- Catches rain that falls through air slots in a robot's deck, lets the body's warm air out by the same slots, and drains the water.
- Datum: y along the robot, nose negative; z from the floor. The gutter is centred across its slots.
- Slots: a field 34 wide, from y = -243 to -54, about 1,900 mm² open.
- Skin above: underside level at z = 382 behind y = -150, falling by 11 degrees toward the nose before it.
- A foam tape 5 wide and 3 thick is stuck to the skin; it seals when pressed to 2.
- Two M4 studs square to the skin, at y = -256 and -39.
- Drain hoses 6 x 8. The robot climbs and descends 15 degrees.
- A self-adhesive filter mesh, 18 x 181, covers the air openings of each long wall from outside.
- Keep above z = 325. 0 to 40 °C outside, hot deck in sun.
- One left, one right: 400 a year. No money for a mould.

Without a mould, printing is the way to a trough with a slanted rim, windows and hose sockets in one piece. ASA stands sun and heat. It is printed on its floor, in fine layers for the rim.

The trough is 42 x 198 with walls of 2.4, so its inside covers the whole slot field. The floor falls by 6 degrees toward the nose. A 15 degree climb reverses that, so both ends have an outlet. The 8 mm sockets sit so that the hose's bore is level with the floor.

Air reaches the slots through 32 windows of 8 x 10 in the long walls, 2,560 mm² in all, more than the slots' own area. The mesh over them takes part of that: if less than three quarters of it is open, the mesh and not the slots limits the air. Their sills lie 9.6 above the floor, out of the running water.

A lug at each end has a 2 mm pad, which stops the rim when the tape is pressed to 2. Over 217 mm the plastic can grow by about 1 mm, so the stud holes are 7 mm. The shape is symmetrical across, and fits both sides.

The part in CadQuery (millimetres):

```python
"""Vent gutter. Hangs on two studs with its rim in a foam tape, and comes out through a hatch in the robot's nose; its floor falls toward the nose.

The origin is the middle of the underside, which lies at y = -145 and z = 342 in the robot. The floor is drawn level; in the robot it is tilted by 6 degrees."""

import math

import cadquery as cq

SEAL_GAP = 2
BROW = cq.Vector(166, -274, 358)
DECK_Y, DECK_Z = -150, 382
GUTTER, GUTTER_WALL, GUTTER_AT, GUTTER_FALL, GUTTER_TAPE = (42, 198), 2.4, (124, -145, 342), 6, 5
GUTTER_WINDOWS, GUTTER_SILL, GUTTER_SPOUT = (8, 10, 11, 16), 12, 10  # width, height, pitch, count; above the underside; the hose's socket
GUTTER_LUG, GUTTER_HOLE, GUTTER_STUDS_Y = (24, 14, 3), 7, {"brow": -256, "deck": -39}  # the wide holes let the plastic grow and shrink
HOSE = (6, 8)
SLOPES = {"brow": math.degrees(math.atan2(DECK_Z - BROW.z, DECK_Y - BROW.y)), "deck": 0}


def slab(size, radius, z=0, at=(0, 0)):
    """A block with round upright corners, standing on z."""
    return (
        cq.Workplane("XY", origin=(at[0], at[1], z))
        .rect(size[0], size[1])
        .extrude(size[2])
        .edges("|Z")
        .fillet(radius)
    )


def under_skin(name, x, y):
    """A place on the inside of deck or brow, its z pointing into the robot."""
    z = DECK_Z + (y - DECK_Y) * math.tan(math.radians(SLOPES[name]))
    return cq.Location((x, y, z), (1, 0, 0), 180 + SLOPES[name])


GUTTER_PLACE = cq.Location(GUTTER_AT, (1, 0, 0), GUTTER_FALL)
GUTTER_STUDS = [GUTTER_PLACE.inverse * under_skin(name, GUTTER_AT[0], y) for name, y in GUTTER_STUDS_Y.items()]

wide, long = GUTTER
window, high, pitch, count = GUTTER_WINDOWS

gutter = slab((wide, long, 45), 4)

# Cut off what comes nearer than the seal's gap to deck and brow
for skin in GUTTER_STUDS:
    gutter = gutter.cut(
        cq.Workplane(cq.Plane(skin)).workplane(offset=SEAL_GAP).rect(600, 600).extrude(-100)
    )

for skin, s in zip(GUTTER_STUDS, (-1, 1)):
    # the lug passes under the tape
    lug = slab((GUTTER_LUG[0], GUTTER_LUG[1] + 2 * GUTTER_TAPE, GUTTER_LUG[2]), 3, SEAL_GAP, (0, s * GUTTER_TAPE))
    # and its pad sets the tape's squeeze
    pad = slab((*GUTTER_LUG[:2], SEAL_GAP), 3)
    hole = cq.Workplane("XY").circle(GUTTER_HOLE / 2).extrude(SEAL_GAP + GUTTER_LUG[2])
    gutter = (
        gutter.union(cq.Workplane(obj=lug.val().moved(skin)))
        .union(cq.Workplane(obj=pad.val().moved(skin)))
        .cut(cq.Workplane(obj=hole.val().moved(skin)))
    )

gutter = gutter.cut(
    slab((wide - 2 * GUTTER_WALL, long - 2 * GUTTER_WALL, 45), 4 - GUTTER_WALL, GUTTER_WALL)
)

for s in (-1, 1):
    gutter = gutter.union(
        slab(
            (HOSE[1] + 2 * GUTTER_WALL, GUTTER_SPOUT, HOSE[1] + 2 * GUTTER_WALL),
            1,
            at=(0, s * (long - GUTTER_SPOUT) / 2),
        )
    )

# Windows, through both long walls
gutter = gutter.cut(
    cq.Workplane("YZ", origin=(0, 0, GUTTER_SILL + high / 2))
    .rarray(pitch, 1, count, 1)
    .rect(window, high)
    .extrude(wide / 2, both=True)
)

# Outlets
for s in (-1, 1):
    gutter = gutter.cut(
        cq.Workplane("XZ", origin=(0, s * long / 2, GUTTER_WALL + HOSE[0] / 2))
        .circle(HOSE[1] / 2)
        .extrude(s * GUTTER_SPOUT)
    )

result = gutter
```
